Every motor controller on the drone has a status lamp on its circuit board, and the pilot must see it from the field. Please design the window over it.

The controller's cast roof is 3 mm thick and has an opening 22 × 44 mm with 6 mm corner radii, tapering 2° per side inward. Measured from the opening's centre across its short side, cooling fins begin at 14 mm one way and the roof's flat ends at 13.8 mm the other way. Along the long side the flat reaches at least 34 mm each way. These are the sizes of the bare casting, which is then painted.

The window has to keep out spray and a washing hose, and survive a knock when the arm is folded. It is never opened again. Air temperature reaches 40 °C, and the casting gets hotter. Four per aircraft make 16,000 a year.

It must pass light, take knocks and sit on a warm casting. Polycarbonate does all three, where acrylic would crack sooner. Its weak spots are sun and the solvents in some crop sprays, so it needs a UV-stabilised grade, and a glued lens has still to be tried in the sprays.

The lens is a cap with a plug. The plug, 21.4 by 43.4 mm with 5.7 mm corner radii, follows the opening's 2° taper and goes 2.8 mm into the 3 mm roof, so it centres itself to within 0.3 mm without reaching inside. It is 0.3 mm clear a side before paint. Paint takes about 0.07 mm a side, which leaves 0.23 mm for the tolerances of casting and moulding. A closer plug, with 0.05 mm a side, would be 0.02 mm too big once the opening is painted, and would stop on the taper with its cap 0.6 mm off the roof. The cap overlaps the roof by 2.5 mm on the long edges and 4 mm at the ends. That overlap is the glue land and the seal, since the lens never has to come out. At 27 mm wide it just fits between the fins and the roof's edge: glued 0.23 mm off centre, it reaches 13.73 mm.

The cap stands 6 mm proud, with sides leaning 12° and edges rounded to 2.5 mm. Light leaves sideways as well as up, and a knock slides off.

It is hollow from below, which leaves a 2.4 mm roof and plug walls of 1.6 to 1.9 mm. The rim over the glue land is thicker, up to 6 mm at the ends, so it may sink a little there.

The model, in CadQuery:

```python
"""Lamp lens."""

import cadquery as cq


def oblong(length, width, radius):
    return cq.Sketch().rect(length, width).vertices().fillet(radius)


LENS = (22, 44)

lens = (
    cq.Workplane("XY")
    .placeSketch(oblong(LENS[0] + 5, LENS[1] + 8, 8))
    .extrude(6, taper=12)
    .faces(">Z")
    .edges()
    .fillet(2.5)
)
plug = (
    cq.Workplane("XY")
    .workplane(invert=True)
    .placeSketch(oblong(LENS[0] - 0.6, LENS[1] - 0.6, 5.7))
    .extrude(2.8, taper=2)
)  # room for paint and tolerances, or the taper holds the cap off the roof
hollow = (
    cq.Workplane("XY", origin=(0, 0, -2.8))
    .placeSketch(oblong(LENS[0] - 4, LENS[1] - 4, 4))
    .extrude(2.8 + 3.6, taper=4)
)

result = lens.union(plug).cut(hollow)
```
